Two of these link the levelling joints of a palletizing arm, so 600 a year are needed. Each joins two size 20 rod ends whose eyes must stand 650 mm apart; a rod end measures 77 mm from eye centre to shank face, has an M20 thread 35 mm deep, in coarse or fine pitch, and is locked by an 18 mm high nut. Fitters must be able to trim the length finely without taking the eyes off their pins. The rod carries up to 4 kN along its length, and one of the two may be pushed sideways with 1.2 kN, 200 mm from one eye, when the arm is run onto a stop.

Sideways bending decides the section: 1,200 x 200 x 450 / 650 = 166 N m. On a plain 20 mm bar that is 212 MPa, acceptable for C45; a 16 mm bar would see 413 MPa. The 20 mm bar also takes the M20 threads directly, so it needs no turning down. Buckling between the eyes starts near 38 kN, far above 4 kN.

The bar is cut to 552 mm, which puts 28 mm into each rod end, and both ends have 1.2 mm chamfers to start the threads. Each thread is 55 mm long: 28 mm in the rod end, 18 mm for the nut and 9 mm to spare.

One end is cut with 1.5 mm pitch and the other with 2.5 mm, both right-handed. Turning the rod screws it into one eye and out of the other, so a full turn changes the length by only 1 mm.

CAD program (FreeCAD, mm):

```python
"""Tie rod."""

import FreeCAD as App
import Part
from FreeCAD import Vector

ARM_LENGTH = 650
ROD_D = 20
ROD_SCREWED_IN = 28
EYE_SHANK = 77
ROD_LENGTH = ARM_LENGTH - 2 * (EYE_SHANK - ROD_SCREWED_IN)

piece = Part.makeCylinder(ROD_D / 2, ROD_LENGTH)
ends = [e for e in piece.Edges if isinstance(e.Curve, Part.Circle)]
piece = piece.makeChamfer(1.2, ends)

result = piece
Part.show(result)
```
